Last gear and output shaft of a servo, in one piece. Heights are from the lower bearing's underside.

- Two 6 × 10 × 2.5 ball bearings: the lower at 0 to 2.5, fixed by its bore on a post; the upper at 6.2 to 8.7, fixed by its outer ring. The cover above it has a 6.2 mm hole up to 9.8. It must lift out by hand.
- Driven 16:42 by a steel pinion, module 0.4, 11.6 mm away, with teeth from 1.1 to 4.3. The wheel on that pinion, 15.3 across, overhangs this gear from 4.3 to 5.8, and is lifted off first. The room is 18 across.
- Horn on top: 25 teeth, 5.7 over tips, 5.1 at roots, 90° flanks, at least 3 long; M3 screw. Tip no higher than 16.8.
- A 4.5 mm sensor key at 2.8 to 5.1, with a 1.5 wide nose reaching 2.75 from the axis.
- A 2 × 5 stop pin, 6.5 from the axis, 90° from the nose, top at 6.1.

It carries 0.44 N·m, and 44 N sideways at the tip. Greased; 100,000 a year.

Brass suits a part with this much cutting: it is turned in two holdings, broached for spline and keyway, then hobbed. It also runs well against the steel pinion.

The lower bearing goes inside the 4 mm thick wheel, in a 10.01 mm recess, so it costs no height. The 5.99 mm journal slides into the upper one up to a 7 mm shoulder. Both fits are loose by 0.01 mm, and the gear lifts out by hand.

The 5 mm neck under the spline is the shaft's smallest diameter, bored 3 mm for the horn screw. Torsion there is 16 × 440 / (π × 125 × 0.87) = 21 MPa, which brass carries easily.

The horn's hole and the sensor's hole are both blind, with about 1 mm of metal between them, so water can't run down the middle.

At 6.5 mm from the axis the stop pin's hole just fits between the bearing recess and the tooth roots. It is blind too, so the pin can't sink.

The model, in build123d:

```python
"""Output gear."""

import math
from collections import namedtuple
from build123d import *

LEAD = 0.2
Gear = namedtuple("Gear", "module teeth shift backlash")
PRESSURE_ANGLE = 20
SLOW_BACKLASH = 0.01
OUTPUT_WHEEL = Gear(0.4, 42, 0, SLOW_BACKLASH)
SPLINE_TEETH, SPLINE_D, SPLINE_ROOT_D = 25, 5.7, 5.1  # the maker's 25T servo horn spline, 90 degree flanks
BREAK = 0.1
TIGHT = 0.01
SLIP = 0.01
OUTPUT_WHEEL_H = 4
OUTPUT_L = 14
SHOULDER_D, SHOULDER_TOP, JOURNAL_TOP = 7, 6.1, 9.8  # the journal fills the cover's hole to its top; grease in that gap keeps drips out
NECK_D, NECK_START, SPLINE_L, SPLINE_CHAMFER = 5, 10.2, 3.3, 0.25
HORN_THREAD, HORN_PITCH, HORN_THREAD_L, HORN_HOLE_L = 3, 0.5, 5, 6.5  # M3 horn screw, in a blind hole
BEARING_BORE = 6
BEARING_D = 10
BEARING_H = 2.5
BEARING_SEAT, JOURNAL_D = BEARING_D + SLIP, BEARING_BORE - SLIP  # H7, g6: the gear slides into bearings that are pressed in the case
RELIEF_D, RELIEF_H = 8.4, 0.15  # keeps a seat's floor off the inner ring
KEY_D, KEY_START, KEY_H, KEY_HOLE_TOP = 4.5, 2.8, 2.3, 5.7
KEYWAY_W = 1.5
KEYWAY_R = 2.8
STOP_PIN_D, STOP_PIN_L, STOP_PIN_R, STOP_PIN_OUT = 2, 5, 6.5, 2.1
STOP_PIN_IN = STOP_PIN_L - STOP_PIN_OUT  # between its hole's floor and the cover it can't get out


def above(z):
    """A sketch plane for a feature that rises from z."""
    return Plane.XY.offset(z)


def half_section(points):
    """The section of a round piece, as (radius, z) points, ready to revolve about z."""
    with BuildSketch(Plane.XZ) as section:
        with BuildLine():
            Polyline(*points, close=True)
        make_face()
    return section.sketch


def socket(diameter, mouth, floor, lead=LEAD):
    """A round hole from mouth to floor along z, with a lead-in chamfer, to be cut away."""
    r, way = diameter / 2, math.copysign(1, floor - mouth)
    with BuildPart() as hole:
        revolve(half_section([(0, mouth), (r + lead, mouth), (r, mouth + way * lead), (r, floor), (0, floor)]), Axis.Z)
    return hole.part


def drill_point(diameter, angle=118):
    """The length of a drill's point."""
    return diameter / 2 / math.tan(math.radians(angle / 2))


def drilled(diameter, mouth, depth):
    """A blind hole down from mouth, with the drill's point below its depth, to be cut away."""
    r, floor = diameter / 2, mouth - depth
    with BuildPart() as hole:
        revolve(half_section([(0, mouth), (r, mouth), (r, floor), (0, floor - drill_point(diameter))]), Axis.Z)
    return hole.part


def tip_r(gear):
    return gear.module * (gear.teeth / 2 + gear.shift + 1)


def root_r(gear):
    return gear.module * (gear.teeth / 2 + gear.shift - 1.25)


def tooth_gaps(gear):
    """The involute gaps of a spur gear that has a tooth on +x."""
    angle, pitch_r = math.radians(PRESSURE_ANGLE), gear.module * gear.teeth / 2
    base_r, outer = pitch_r * math.cos(angle), tip_r(gear) + 0.05 * gear.module
    gap = gear.module * (math.pi / 2 - 2 * gear.shift * math.tan(angle)) + gear.backlash

    def flank(r, side):
        roll = math.acos(min(base_r / r, 1))
        half = gap / (2 * pitch_r) + (math.tan(roll) - roll) - (math.tan(angle) - angle)
        return r * math.cos(half), side * r * math.sin(half)

    foot = max(base_r, root_r(gear))
    with BuildSketch() as one:
        with BuildLine():
            for side in (-1, 1):
                ThreePointArc(flank(foot, side), flank(0.6 * foot + 0.4 * outer, side), flank(outer, side))
                if foot > root_r(gear):
                    Line(flank(root_r(gear), side), flank(foot, side))
            Line(flank(root_r(gear), -1), flank(root_r(gear), 1))
            Polyline(flank(outer, -1), (outer + gear.module, 0), flank(outer, 1))
        make_face()
    with BuildSketch() as gaps:
        with PolarLocations(0, gear.teeth, start_angle=180 / gear.teeth):
            add(one.sketch)
    return gaps.sketch


def output_profile():
    """The output gear's outside, from the spline's tip down to the wheel's underside."""
    spline, neck, journal, shoulder, wheel = SPLINE_D / 2, NECK_D / 2, JOURNAL_D / 2, SHOULDER_D / 2, tip_r(OUTPUT_WHEEL)
    foot = OUTPUT_L - SPLINE_L
    return [(spline - SPLINE_CHAMFER, OUTPUT_L), (spline, OUTPUT_L - SPLINE_CHAMFER), (spline, foot + SPLINE_CHAMFER),
            (spline - SPLINE_CHAMFER, foot), (neck, foot), (neck, NECK_START), (journal, JOURNAL_TOP), (journal, SHOULDER_TOP),
            (shoulder - BREAK, SHOULDER_TOP), (shoulder, SHOULDER_TOP - BREAK), (shoulder, OUTPUT_WHEEL_H),
            (wheel - LEAD, OUTPUT_WHEEL_H), (wheel, OUTPUT_WHEEL_H - LEAD), (wheel, 0)]


def recess_profile():
    """The lower bearing's seat in the output wheel, from its mouth inward."""
    seat, floor = BEARING_SEAT / 2, BEARING_H + RELIEF_H
    return [(seat + LEAD, 0), (seat, LEAD), (seat, BEARING_H), (RELIEF_D / 2, BEARING_H), (RELIEF_D / 2, floor), (KEY_D / 2, floor)]


def spline_outline():
    """Root and tip of each tooth in turn; the flanks run on to a point just outside the turned blank."""
    root, half = SPLINE_ROOT_D / 2, math.pi / SPLINE_TEETH
    tip = root / (math.cos(half) - math.sin(half))
    return [(-r * math.sin(k * half), r * math.cos(k * half)) for k, r in enumerate((root, tip) * SPLINE_TEETH)]


with BuildPart() as gear:
    revolve(half_section([(0, OUTPUT_L), *output_profile(), *recess_profile(), (KEY_D / 2, KEY_HOLE_TOP), (0, KEY_HOLE_TOP)]), Axis.Z)
    add(drilled(HORN_THREAD - HORN_PITCH, OUTPUT_L, HORN_HOLE_L), mode=Mode.SUBTRACT)
    add(socket(HORN_THREAD, OUTPUT_L, OUTPUT_L - HORN_THREAD_L, BREAK), mode=Mode.SUBTRACT)
    extrude(tooth_gaps(OUTPUT_WHEEL), OUTPUT_WHEEL_H, mode=Mode.SUBTRACT)
    with BuildSketch(above(OUTPUT_L - SPLINE_L)):
        Circle(SPLINE_D)
        Polygon(*spline_outline(), align=None, mode=Mode.SUBTRACT)
    extrude(amount=SPLINE_L, mode=Mode.SUBTRACT)
    with BuildSketch():
        Rectangle(KEYWAY_R, KEYWAY_W, align=(Align.MIN, Align.CENTER))  # clocks the potentiometer's key to the stop pin
    extrude(amount=KEY_START + KEY_H, mode=Mode.SUBTRACT)
    with Locations((0, STOP_PIN_R)):
        add(drilled(STOP_PIN_D - TIGHT, OUTPUT_WHEEL_H, STOP_PIN_IN), mode=Mode.SUBTRACT)

result = gear.part
```
